A hydraulic power unit stands outdoors in a tube frame. This part closes the front of its hood. Sizes are from the frame's middle (x, right positive) and the ground.

- Cover the frame's full 1,400 mm width, from 800 to 1,550 mm up.
- The frame offers M8 threads at x = ±122, ±366 and ±610 at heights 825 and 1,525, and at x = ±675 at heights 926, 1,092, 1,258 and 1,424.
- A control cabinet with a 545 x 450 mm face, centred at x = 372 and height 1,169, must stay in reach, with its door free to open. Its face lies 8 mm behind the frame's front.
- An oil cooler, 520 mm wide and 859 to 1,419 mm up, centred at x = -372, blows its air out forwards. Its fan is 400 mm across.
- Loads are wind, handling and fan pressure only.
- 40 a year.

The panel carries almost no load, but needs a large opening, a field of air slots and 20 holes in register with the frame. Laser cutting makes all of them in one pass from flat 2 mm DC01 sheet, with no tool. There are no folds, because the tubes behind the edges keep the sheet flat. Powder coating protects it outdoors.

The window is 564 x 472 mm. It leaves 9.5 mm at each side of the cabinet, 6 mm below and 16 mm above, so frame tolerances don't make the two touch.

The vent has six columns of twelve slots, 72 x 20 mm. The top row lies 33 mm above the cooler. The other 66 slots, in front of it, open 0.089 m², about seven tenths of the fan's 0.126 m². More slots would cool better, but the remaining webs of 19 and 32 mm keep this half of the sheet stiff. The bolt holes are 9 mm, which gives M8 screws 0.5 mm of play all round.

The model, in build123d:

```python
"""Front panel, drawn lying flat: x from the frame's middle, y up from the ground, z forward from the frame."""

from build123d import *

UNIT_W = 1400
UNIT_H = 1550
TUBE = 50
HOOD_Z = 800  # lower edge of the panels
PANEL_T = 2
END_BOLT_X = [244 * (k - 2.5) for k in range(6)]
POST_BOLT_Z = [(HOOD_Z + UNIT_H) / 2 + 166 * (k - 1.5) for k in range(4)]
RAIL_Z = (HOOD_Z + TUBE / 2, UNIT_H - TUBE / 2)
VENT_X, VENT_Z, VENT_SLOT, VENT_PITCH, VENT_COUNT = -372, 1176, (72, 20), (91, 52), (6, 12)
WINDOW_X, WINDOW_Z, WINDOW = 372, 1174, (564, 472)
CLEAR = {3: 3.4, 4: 4.5, 5: 5.5, 6: 6.6, 8: 9, 10: 11, 12: 13.5, 16: 17.5}
SIDES = (-1, 1)


def panel_bolts(width, along):
    return [(x, z) for x in along for z in RAIL_Z] + [(side * (width - TUBE) / 2, z) for side in SIDES for z in POST_BOLT_Z]


width = UNIT_W
along = END_BOLT_X
vent = (VENT_X, VENT_Z)
slots = VENT_COUNT
window = (WINDOW_X, WINDOW_Z, *WINDOW)

with BuildPart() as part:
    with BuildSketch():
        with Locations((0, (HOOD_Z + UNIT_H) / 2)):
            RectangleRounded(width, UNIT_H - HOOD_Z, 8)
        with Locations(*panel_bolts(width, along)):
            Circle(CLEAR[8] / 2, mode=Mode.SUBTRACT)
        with Locations(vent), GridLocations(*VENT_PITCH, *slots):
            SlotOverall(*VENT_SLOT, mode=Mode.SUBTRACT)
        if window:
            with Locations(window[:2]):
                RectangleRounded(*window[2:], 8, mode=Mode.SUBTRACT)
    extrude(amount=PANEL_T)

result = part.part
```
